The base of our benchtop probe station needs its right-hand wall. It hangs under the lip of the deck and carries no weight but its own and a share of the front panel.

Datum: deck centre at the lip's underside; x right, y back, z up. The lip's edge runs through (119.5, -186.7), (150.3, -217.4), (182.1, -217.4), (217.4, -182.1), (217.4, -150.3), (186.7, -119.5), then the last four mirrored at the rear. Deck and floor plate stand 2.8 mm inside this line.

- Front panel: opening to x 95; M4 screws at x 107, z -11.5 and -75.5.
- Rear panel: opening to x 135; M4 screws at x 143, z -13.5 and -61.5.
- Two nitrogen couplings at y -7.5 and 52.5, z -45: 20 mm thread between 30 mm collars. Each may stand 1 mm off.
- Two deck lugs inside, 22 wide, at y ±103.

The bench is 92 mm below the lip, and a corner can sink 5 mm. Yearly need: 60.

The wall has to follow ten corners of the deck's edge. I make it from one strip of 2 mm DC01 steel, cut by laser and folded ten times by 45°, so no corner has a seam to weld and dress. DC01 folds easily and takes spot welds for the lugs. It is powder coated afterwards.

Deck and floor stand 2.8 mm inside the outer line. A 2 mm sheet leaves 0.8 mm of that for bend radii and powder. The bends have 2 mm inside radii, and 6 mm at the two coves of the side.

The height is 92 - 5 = 87 mm, so a corner that sinks fully just meets the bench.

An M4 thread cut in 2 mm sheet would have under three turns, so the four panel screws get clinch nuts in 5.4 mm holes. The coupling holes are 24 mm: 2 mm of play round the thread takes up the lines' 1 mm error, and the 30 mm collars still cover them.

CAD program (build123d, mm):

```python
"""Right skirt."""

import math
from build123d import *

CLINCH_HOLE = 5.4
SKIRT_H, SHEET, BEND_R, COVE_R = 87, 2, 2, 6
DECK_LIP = 6
SKIRT_Z = -DECK_LIP - SKIRT_H
SKIRT_MID_Z = SKIRT_Z + SKIRT_H / 2
LOBE_TIP, LOBE_ROOT, LOBE_W, TIP_W = 282.5, 216.5, 95, 50
SIDE = (LOBE_ROOT + LOBE_W / 2) / math.sqrt(2)  # centre to a recessed side
BACK = (LOBE_TIP + TIP_W / 2) / math.sqrt(2)  # centre to the straight back
FRONT_OPENING, BACK_OPENING = 190, 270
FRONT_SCREWS = [(x, z) for x in (-107, 107) for z in (-32, 32)]
PANEL_H = 74
PANEL_T = 3
PANEL_Z = -DECK_LIP - 0.5 - PANEL_H / 2
PANEL_SCREWS = [(x, z) for x in (-143, 143) for z in (-24, 24)]
LINE_Y, LINE_Z = (-7.5, 52.5), -51  # nitrogen inlet and exhaust
COUPLING_HOLE = 24
X, Y, Z = Vector(1, 0, 0), Vector(0, 1, 0), Vector(0, 0, 1)
UPRIGHT = (Align.CENTER, Align.CENTER, Align.MIN)


def at(point, normal=Z, along=None):
    """A place at point whose z is normal, and whose x is along."""
    return Plane(origin=point, z_dir=normal, x_dir=along).location


def within(frames, places):
    """Each of the places in each of the frames."""
    listed = lambda v: v if isinstance(v, list) else [v]
    return [frame * place for frame in listed(frames) for place in listed(places)]


def raised(places, height):
    return within(places, Pos(0, 0, height))


def spots(points):
    return [Pos(*point) for point in points]


def swung(point, angle):
    return tuple(Vector(*point).rotate(Axis.Z, angle))[:2]


FRONT = at((0, -SIDE, SKIRT_MID_Z), -Y, X)
PANEL = at((0, BACK + PANEL_T, PANEL_Z), Y, -X)
PANEL_NUTS = within(PANEL * Pos(0, 0, -PANEL_T), spots(PANEL_SCREWS))
LINES = [at((0, y, LINE_Z), X, Y) for y in LINE_Y]
COUPLINGS = raised(LINES, SIDE)


def drill(places, d, depth):
    """Holes that run from each place against its z."""
    with Locations(*raised(places, -depth)):
        Cylinder(d / 2, depth, align=UPRIGHT, mode=Mode.SUBTRACT)


def inset(points, distance, closed=True):
    """The corners of a line that runs distance to the left of the given one."""
    corners = [Vector(*point) for point in points]
    normals = [Z.cross(b - a).normalized() for a, b in zip(corners, corners[1:] + corners[:1])]
    if not closed:
        normals = normals[:-1]
    before, after = ([normals[-1], *normals[:-1]], normals) if closed else ([normals[0], *normals], [*normals, normals[-1]])
    return [tuple(c + (m + n) * (distance / (1 + m.dot(n))))[:2] for c, m, n in zip(corners, before, after)]


def rounded(points, radii):
    """An outline with a radius at each corner."""
    with BuildSketch() as outline:
        Polygon(*points, align=None)
        for point, radius in zip(points, radii):
            if radius:
                fillet(outline.vertices().sort_by_distance(point)[0], radius)
    return outline.sketch


def folded(points, thickness, radii):
    """The section of a sheet that lies to the left of the points, with these inside radii at its bends."""
    corners = [Vector(*point) for point in points]
    left = [(b - a).cross(c - b).Z > 0 for a, b, c in zip(corners, corners[1:], corners[2:])]
    near = [0, *(r + thickness * turn for r, turn in zip(radii, left)), 0]
    far = [0, *(r + thickness * (not turn) for r, turn in zip(radii, left)), 0]
    return rounded([*points, *inset(points, thickness, closed=False)[::-1]], near + far[::-1])


LOBE_SHOULDER = LOBE_TIP - (LOBE_W - TIP_W) / 2
LOBE = [(LOBE_ROOT, -LOBE_W / 2), (LOBE_SHOULDER, -LOBE_W / 2), (LOBE_TIP, -TIP_W / 2),
        (LOBE_TIP, TIP_W / 2), (LOBE_SHOULDER, LOBE_W / 2), (LOBE_ROOT, LOBE_W / 2)]
RIGHT_EDGE = [swung(point, -45) for point in LOBE] + [swung(point, 45) for point in LOBE[:4]]
RIGHT_BENDS = [BEND_R] * 5 + [COVE_R] * 2 + [BEND_R] * 3
SKIRT_LINE = [(FRONT_OPENING / 2, -SIDE), *RIGHT_EDGE, (BACK_OPENING / 2, BACK)]


def skirt_wall():
    """The right wall with its two corner columns, standing on z = 0."""
    with BuildPart() as wall:
        extrude(folded(SKIRT_LINE, SHEET, RIGHT_BENDS), SKIRT_H)
        drill(within(Pos(0, 0, -SKIRT_Z) * FRONT, spots(FRONT_SCREWS[2:])), CLINCH_HOLE, SHEET)
        drill(within(Pos(0, 0, -SKIRT_Z), PANEL_NUTS[:2]), CLINCH_HOLE, SHEET)
    return wall.part


with BuildPart() as skirt:
    add(skirt_wall())
    drill(within(Pos(0, 0, -SKIRT_Z), COUPLINGS), COUPLING_HOLE, SHEET)

result = skirt.part
```
